This part clamps a twist drill into a 90° V-trough on a sharpening jig. Datum: the bottom of the V.

- Drills of 4 to 16 mm, held on their fluted length without the clamp dropping into a flute.
- It hinges on two 3 mm pins, in line, 22 mm up and 22 mm to the far side. They stand in the ends of a boss 37 mm long.
- An M6 screw comes straight down over the V's bottom and pushes with up to 290 N. With the trough empty its tip reaches down to 20 mm.
- A light spring lifts the part from below when the screw is backed off.
- The near wall of the V is 11 mm high. An arch spans the trough from the far side, with its underside 41.6 mm up.
- Grinding dust; 20,000 a year.

One stamping can reach under the screw, down into the V and back to the hinge. I use 1.2 mm C45 steel, hardened to 45 HRC and blackened.

The hinge lies in the plane of the far wall, 31.1 mm from the V's bottom, so a straight toe lies flat on that wall when empty and swings 38° for a 16 mm drill. The toe is 12 mm deep, to meet both small and large drills, and 34 mm long, which bridges a flute.

From the toe the web runs up the near wall, rises, and curls over into a hood for the screw. The screw acts 8.4 mm from the middle of the rising part: 290 × 8.4 over 8.2 mm³ is about 300 MPa, easy for hardened steel. Two arms, 37.8 mm apart inside, straddle the boss with 0.4 mm free at each end. Their 3.4 mm holes run loosely on the pins.

The part in CadQuery (millimetres):

```python
"""Jaw, as it lies in the empty trough.

Y runs up the V's near wall and Z up its far wall. The origin lies on the far wall, 0.3 mm from the V's bottom.
VEE_Z and HOOD_Z are heights above the jig's angle bolt, which is 27.7 mm below the V's bottom.
HINGE_Y and HOOD_Y are level distances across the trough from the V's bottom, positive to the far side.
"""

import cadquery as cq
from math import radians, sqrt, tan

VEE_Z = 27.7
HINGE_Y = 22
JAW_T, JAW_SPAN, JAW_L, JAW_R, JAW_GAP = 1.2, 37.8, 34, 1.8, 0.3
HOOD_Z, HOOD_Y, EYE_R = 47.7, -9, 4.7
HOOD_R, KNEE_R, EYE_D = 7, 4, 3.4
HOOD_END = 4.5
TOE_L = 12
ARM_FROM = 4.2
ARM_TO = 11
KNEE = JAW_GAP - HOOD_Y * sqrt(2)
RISE = HOOD_Z - VEE_Z - (KNEE + JAW_GAP) / sqrt(2)
EYE = HINGE_Y * sqrt(2) - JAW_GAP
ARM = [(ARM_FROM, JAW_R + JAW_T), (ARM_TO, JAW_R + JAW_T), (ARM_TO, 6, 4), (EYE_R - 1, EYE + EYE_R, 4.3), (-EYE_R - 1.6, EYE + EYE_R, 4.3), (ARM_FROM, 11, 5)]


def outline(*corners):
    """A sketch from corners (x, y) or (x, y, radius), listed anticlockwise."""
    points = [c[:2] for c in corners]
    sketch = cq.Sketch().polygon(points + points[:1]).reset()
    for x, y, radius in (c for c in corners if len(c) == 3):
        sketch = sketch.vertices(cq.selectors.NearestToPointSelector((x, y, 0))).fillet(radius).reset()
    return sketch


# Toe, web and hood
top_y, top_z = KNEE + RISE / sqrt(2), RISE / sqrt(2)
hood = (HOOD_END - HOOD_Y) / sqrt(2)
end_y, end_z = top_y - hood, top_z + hood
profile = outline(
    (0, TOE_L),
    (0, 0, JAW_R + JAW_T),
    (KNEE, 0, KNEE_R),
    (top_y, top_z, HOOD_R),
    (end_y, end_z),
    (end_y - JAW_T / sqrt(2), end_z - JAW_T / sqrt(2)),
    (top_y - JAW_T * sqrt(2), top_z, HOOD_R - JAW_T),
    (KNEE - JAW_T * tan(radians(22.5)), JAW_T, KNEE_R - JAW_T),
    (JAW_T, JAW_T, JAW_R),
    (JAW_T, TOE_L),
)
jaw = (
    cq.Workplane("YZ")
    .placeSketch(profile)
    .extrude(JAW_L / 2, both=True)
    .edges()
    .filter(lambda e: abs(e.Length() - JAW_T) < 0.01 and e.Center().z > TOE_L - 0.1 and e.Center().y < KNEE - 2)
    .fillet(1)
)

# An arm at each end
x, z = JAW_SPAN / 2 + JAW_T, JAW_R + JAW_T + 0.5
channel = outline(
    (-x, z),
    (-x, 0, JAW_R + JAW_T),
    (x, 0, JAW_R + JAW_T),
    (x, z),
    (x - JAW_T, z),
    (x - JAW_T, JAW_T, JAW_R),
    (JAW_T - x, JAW_T, JAW_R),
    (JAW_T - x, z),
)
jaw = jaw.union(
    cq.Workplane("XZ", origin=(0, ARM_FROM, 0)).placeSketch(channel).extrude(ARM_FROM - ARM_TO)
)
arm = outline(*ARM).push([(0, EYE)]).circle(EYE_D / 2, mode="s").reset()
for start in (JAW_SPAN / 2, -JAW_SPAN / 2 - JAW_T):
    jaw = jaw.union(cq.Workplane("YZ", origin=(start, 0, 0)).placeSketch(arm).extrude(JAW_T))

result = jaw
```
